- Holds a leg servo of a small humanoid and joins it to the next link. Eighteen a year, half for left legs and half for right, where the servo lies the other way round.
- Datum: the output axis (z), with 0 midway in the joint. x runs along the case, y toward the next link.
- Case: ends at x = -10.5 and 30.5, sides at y = ±10.5, back at z = -19. Its ears overhang both ends from z = 11 up.
- Four M2 threads in each end: y = ±5, z = -15.5 and 4.5.
- A fixed lead with a 5 mm boot leaves one end at y = 2, z = -5.5. A 10 mm rubber bumper sits on the other, at y = 0, except at the knees.
- The next link is a flat face at y = 15, centred on the output axis: four M2 on a 16 circle at 45 degrees, with an 8.8 spigot at the hip, and two 2.5 dowels at z = ±7 elsewhere.
- Stall torque: 4.7 N m.

Gripping the case by its ends leaves horn and back free for the joint. Stall torque puts 4.7 / 0.041 = 115 N on each end, or 29 N a screw. A U of 2 mm 5052, laser-cut and bent, does it, and the holes near the bends are drilled in a jig afterward. It may be bent up to 0.3 wide, and the screws draw it in.

The output axis sits 10 mm off the case's middle, so a left and a right cradle would differ. I cut the whole base pattern twice, 20 mm apart: turned end for end, the same piece serves both legs. The pin holes in use are reamed together with the next link.

The U spans z = -19.5 to 10, which stays 1 mm under the ears. Each end has an 11.5 port that takes either lead or bumper. A 6 mm slot runs from it to the open edge, so the servo slides in with its lead attached.

The part in OpenSCAD (millimetres):

```openscad
// Servo cradle. Holds a pitch servo by its ends: it is bent up to 0.3 wide, and the screws draw it in. The base has the horn pattern twice, so that one piece serves left and right.

$fn = 96;

SHEET = 2;
BEND_R = 2;
CORNER_R = 2;
CLEAR_2 = 2.2;  // clearance drill for M2, ISO 273
PIN_D = 2.5;  // dowel pins ISO 2338
PIN_SLIP = PIN_D + 0.02;
PIN_ROW = 7;
CASE_NEAR = -10.5;
CASE_FAR = 30.5;
CASE_W = 21;
CASE_MID = (CASE_NEAR + CASE_FAR) / 2;
ROW = 5;
END_Z = [-15.5, 4.5];  // screws in the end faces
BOOT_Z = -5.5;  // the lead's boot in the end faces
HORN_CIRCLE = 16;
SQUARE = [for (u = [-1, 1], v = [-1, 1]) HORN_CIRCLE / 2 / sqrt(2) * [u, v]];  // the base's four screws, on the circle at 45 degrees
CRADLE_BASE = 15;
CRADLE_Z = [-19.5, 10];
CRADLE_HOLE = 9;
CRADLE_PORT = 11.5;
CRADLE_SLOT = 6;

near = CASE_NEAR - SHEET;
far = CASE_FAR + SHEET;
low = -CASE_W / 2;
eps = 0.01;

// The area within the bent sheet, inset from its outer face; open ends run past low.
module bend_area(inset, r) {
    bottom = low - 1 - inset;
    hull() {
        for (x = [near + inset + r, far - inset - r])
            translate([x, CRADLE_BASE - inset - r]) circle(r);
        translate([near + inset, bottom])
            square([far - near - 2 * inset, 1]);
    }
}

// The section of the bent sheet.
module folded() {
    difference() {
        bend_area(0, BEND_R + SHEET);
        bend_area(SHEET, BEND_R);
    }
}

// The ends seen along x, with their free corners rounded.
module end_outline() {
    hull() {
        for (z = [CRADLE_Z[0] + CORNER_R, CRADLE_Z[1] - CORNER_R])
            translate([low + CORNER_R, z]) circle(CORNER_R);
        translate([CRADLE_BASE, CRADLE_Z[0]])
            square([1, CRADLE_Z[1] - CRADLE_Z[0]]);
    }
}

// A hole through both ends.
module end_hole(y, z, d) {
    translate([near - eps, y, z])
        rotate([0, 90, 0])
            cylinder(d = d, h = far - near + 2 * eps);
}

// A hole through the base.
module base_hole(x, z, d) {
    translate([x, CRADLE_BASE + eps, z])
        rotate([90, 0, 0])
            cylinder(d = d, h = SHEET + 2 * eps);
}

difference() {
    intersection() {
        translate([0, 0, CRADLE_Z[0] - 1])
            linear_extrude(CRADLE_Z[1] - CRADLE_Z[0] + 2)
                folded();
        translate([near - 1, 0, 0])
            rotate([90, 0, 90])
                linear_extrude(far - near + 2)
                    end_outline();
    }

    for (y = [-ROW, ROW], z = END_Z)
        end_hole(y, z, CLEAR_2);
    end_hole(0, BOOT_Z, CRADLE_PORT);  // the lead passes at one end, a bumper at the other
    translate([near - eps, low - eps, BOOT_Z - CRADLE_SLOT / 2])
        cube([far - near + 2 * eps, -low + eps, CRADLE_SLOT]);  // the lead slides in with its servo

    for (x = [0, 2 * CASE_MID]) {
        base_hole(x, 0, CRADLE_HOLE);
        for (p = SQUARE)
            base_hole(x + p[0], p[1], CLEAR_2);
        for (z = [-PIN_ROW, PIN_ROW])
            base_hole(x, z, PIN_SLIP);
    }
}
```
